- One of two side plates of a rocker that carries two load rollers in a forklift's support leg, so that both stay on an uneven floor.
- Datum: the pivot pin's axis, 40 mm above the floor.
- Pivot pin: 19.94 mm, fixed in the leg; the rocker swings on it.
- Roller axles: 20.01 mm, 52 mm to each side of the pin, and must not turn in the plate.
- Rollers with their shims are 73 mm wide. The leg is 90 mm wide inside, so each plate has 8.5 mm.
- The rocker must allow a 10 mm step between the rollers, then stop against the leg. The leg offers a face 23.3 mm above the axis from 98 mm behind the pin, and one 13.65 mm below it from 98 to 123 mm.
- Worst load per plate: 4.26 kN on one axle, the other roller hanging free.
- 1,200 a year.

A flat plate does the whole job, so I laser cut it from 7.94 mm S355, which leaves 0.56 mm beside the leg. Laser holes aren't true enough for fits, so all three are reamed: 20 mm to swing on the pin, and 19.97 mm for the axles, which are pressed in. Zinc plating protects the plate against floor dirt.

A tail reaches 110 mm behind the pin. Its edges are set so that it meets the upper and the lower face at the same 6.1 degrees, which allows 104 x sin 6.1° = 11 mm between the rollers.

With one roller free, the bending at the pin is 4.26 kN x 52 mm = 222 N m. The plate is 39 mm deep there, less the hole, and bears about 140 MPa. So does the tail's root, which is 13.65 mm deep. When level, the underside is 19 mm above the floor. Being flat, one plate serves both sides.

The model, in CadQuery:

```python
"""Rocker plate."""

import math
import cadquery as cq

T6 = 6.35
T8 = 7.94
T13 = 12.7
SIDES = (-1, 1)
LEG_Z0 = 20
LEG_Z1 = 76
ROLLER_D = 80
TANDEM = 104
TAIL_L = 110
PIN_D = 20
ROCKER_SWING = math.radians(6.1)  # enough for a 10 mm step between its two rollers
TAIL_TOP = (LEG_Z1 - T13 - ROLLER_D / 2 - TAIL_L * math.sin(ROCKER_SWING)) / math.cos(ROCKER_SWING)
TAIL_UNDER = (LEG_Z0 + T6 - ROLLER_D / 2 + TAIL_L * math.sin(ROCKER_SWING)) / math.cos(ROCKER_SWING)
AXLE_EYE = PIN_D - 0.03  # a press fit


def make_rocker_plate():
    # its tail swings between the leg's top and the rocker stop
    end = TANDEM / 2 + 20
    return (
        cq.Workplane("XY")
        .polyline([
            (TAIL_L, TAIL_TOP),
            (TAIL_L, TAIL_UNDER),
            (end + 18, TAIL_UNDER),
            (end, -21),
            (-end, -21),
            (-end, 18),
            (end + 8, 18),
            (end + 20, TAIL_TOP),
        ])
        .close()
        .extrude(T8)
        .edges("|Z")
        .filter(lambda e: e.Center().x < end + 10)
        .fillet(18)
        .edges("|Z")
        .filter(lambda e: end + 15 < e.Center().x < TAIL_L - 1)
        .fillet(8)
        .faces(">Z")
        .workplane(origin=(0, 0, T8))
        .hole(PIN_D)
        .faces(">Z")
        .workplane(origin=(0, 0, T8))
        .pushPoints([(s * TANDEM / 2, 0) for s in SIDES])
        .hole(AXLE_EYE)
    )


result = make_rocker_plate()
```
